This part locates two plug-in fan modules in the left half of the server. Take x from the middle towards the left wall, y forward from the rear edge, z from the underside.

- Modules: 86.6 wide, 82 high, 0.3 kg, y 523 to 590, centred at x 65.5 and 156.5, standing at z 2.5. Each drops in from above. On each flank a sprung barb, 4 wide at y 565, tops out at z 68.5 and reaches 45.2 from the module's centre. Transport shock lifts a module with 30 N.
- Floor: top at z 1; collars 4 across, 1 high, tapped M3, at the modules' x, y 599.
- Mainboard, already fitted: underside z 6, front edge y 518.5, standoff at (110, 510).
- Cables: x 209 to 217, up to z 40.
- Limits: latch post to x 15 at y 540 to 568, side wall x 221.3, cover z 85.1.

Air must not return beside the fans. 30,000 a year.

One upright moulding in PC-ABS V0 can hold both modules and close most of the gap to the side wall.

Three walls stand at x 20, 111 and 202, 3.6 mm thick at the foot with 0.6° draft; the outer one is cored to 2 mm beside the hollow block. Flanges at their ends stop the modules moving along y, with 0.2 mm of play at each end at the foot, which the draft opens to 1.1 mm at the top. The 1.5 mm floor sets the modules at z 2.5.

Windows in the walls catch the barbs. Their tops are 0.8 mm above the barbs, and each barb holds by about 0.8 mm. Straight cores rising through the floor form them, so no slides are needed.

A hollow block fills the space out to the side wall, but for 1 mm at the foot and 1.9 mm at the top, and stops 2.1 mm below the cover. Its cable way is about 10 mm wide and open to z 46. By itself the moulding would leave about 590 mm² open here, less the cables. The slot between the inner wall and the latch post, 3.2 mm wide at the foot and 4.1 mm at the top, would leave about 300 mm² more, and miss the need that no air return. So three pieces of soft, self-adhesive, flame-retardant foam are stuck to the bracket before it goes in: a 3 mm strip up the block's outer face and across its top, at y 569 to 574, in front of the notch in the side wall's top edge; a pad 17 mm wide, 50 high and 10 thick, slit from below for the cables, inside the block against its rear wall; and a strip 6 mm thick and 10 wide up the inner wall's face towards the post, at y 545 to 555, clear of the window. The gaps squeeze the first by at least 3 - 2.1 = 0.9 mm, the pad by 17 - 16.1 = 0.9 mm across its width, and the last by at least 6 - 4.1 = 1.9 mm. Both strips are bevelled at the foot, so that they slide down past the side wall and the post.

The rear is held by a toe 4 mm under the mainboard, with 1.2 mm above it. That lets the bracket ride over the 1 mm collars and then drop on them. Two screws at the front finish the job.

The model, in CadQuery:

```python
"""Left fan bracket.

It is drawn with x towards the left wall, as in the brief. The last line mirrors it, so in the result that wall lies at -x.
"""

import cadquery as cq

T, DRAFT = 1, 0.6  # chassis sheet, bent at an inside radius of one thickness; draft of the mouldings
COLLAR_H = 1
WIDTH = 447
EAR_T = 1.2
WALL_X = WIDTH / 2 - EAR_T
INNER_X = WALL_X - T
CLIP_Z = 36
FAN_T = 38
FAN_PITCH, FAN_Y, FAN_Z = 91, 565, 43.5
BRACKET_WALLS = [20 + k * FAN_PITCH for k in range(3)]
FAN_X = [x + FAN_PITCH / 2 for x in BRACKET_WALLS[:2]]
GUARD = (86.6, 82)
INLET_DEPTH, OUTLET_DEPTH, DAMPER = 4.5, 21.5, 1.5
GUARD_Y = FAN_T / 2 + DAMPER
MODULE_Y = (FAN_Y - GUARD_Y - OUTLET_DEPTH, FAN_Y + GUARD_Y + INLET_DEPTH)
BARB_Z = 25
BRACKET_FLOOR, BRACKET_TOP, SIDE_BLOCK_Y = FAN_Z - GUARD[1] / 2, 83, (520.8, 575)
BOARD_Z = 6
BRACKET_SEATS = [(x, MODULE_Y[1] + 9) for x in FAN_X]
SEAT_Z = T + 3


def about(size, middle=0):
    return middle - size / 2, middle + size / 2


def block(x, y, z, taper=0):
    """A box between three pairs of coordinates."""
    return (
        cq.Workplane("XY", origin=(sum(x) / 2, sum(y) / 2, z[0]))
        .rect(x[1] - x[0], y[1] - y[0])
        .extrude(z[1] - z[0], taper=taper)
    )


def drafted(x, y, z):
    """A box that narrows towards its top."""
    return block(x, y, z, DRAFT)


def bracket_hollow():
    x = (BRACKET_WALLS[2] + 0.2, INNER_X - 3)
    hollow = drafted(x, (SIDE_BLOCK_Y[0] + 2, SIDE_BLOCK_Y[1] - 2), (T, BRACKET_TOP - 2))
    hollow = hollow.union(
        drafted((x[0] + 5, x[1] - 1), (SIDE_BLOCK_Y[0] - 5, SIDE_BLOCK_Y[1] + 5), (T, CLIP_Z + 10))
    )  # way for the cables; a slit foam pad closes it around them
    for wall in BRACKET_WALLS:  # the barbs catch under the tops of these windows
        hollow = hollow.union(drafted(about(11, wall), about(11, FAN_Y), (T, FAN_Z + BARB_Z + 0.8)))
    return hollow


rear, front = MODULE_Y[0] - 3.2, MODULE_Y[1] + 3.2
bracket = block((BRACKET_WALLS[0] - 4.5, BRACKET_WALLS[2] + 4.5), (rear, front), (T, BRACKET_FLOOR))
for x in BRACKET_WALLS:
    bracket = bracket.union(drafted(about(3.6, x), (rear + 1, front - 1), (T, BRACKET_TOP)))
    for y in (rear + 1.5, front - 1.5):
        bracket = bracket.union(drafted(about(9, x), about(3, y), (T, BRACKET_TOP)))
bracket = bracket.union(drafted((BRACKET_WALLS[2] - 1.8, INNER_X - 1), SIDE_BLOCK_Y, (T, BRACKET_TOP)))
bracket = bracket.union(
    drafted(about(9, BRACKET_WALLS[1]), (rear - 5.3, rear + 1), (T, BOARD_Z - COLLAR_H - 0.2))
)  # toe under the mainboard
bracket = bracket.cut(bracket_hollow())
for x, y in BRACKET_SEATS:
    bracket = bracket.union(block(about(12, x), (MODULE_Y[1] + 0.2, y + 6), (T, SEAT_Z)))
bores = cq.Workplane("XY", origin=(0, 0, T)).pushPoints(BRACKET_SEATS).circle(4.3 / 2).extrude(SEAT_Z - T + 0.5)
bracket = bracket.cut(bores)

result = bracket.mirror("YZ")
```
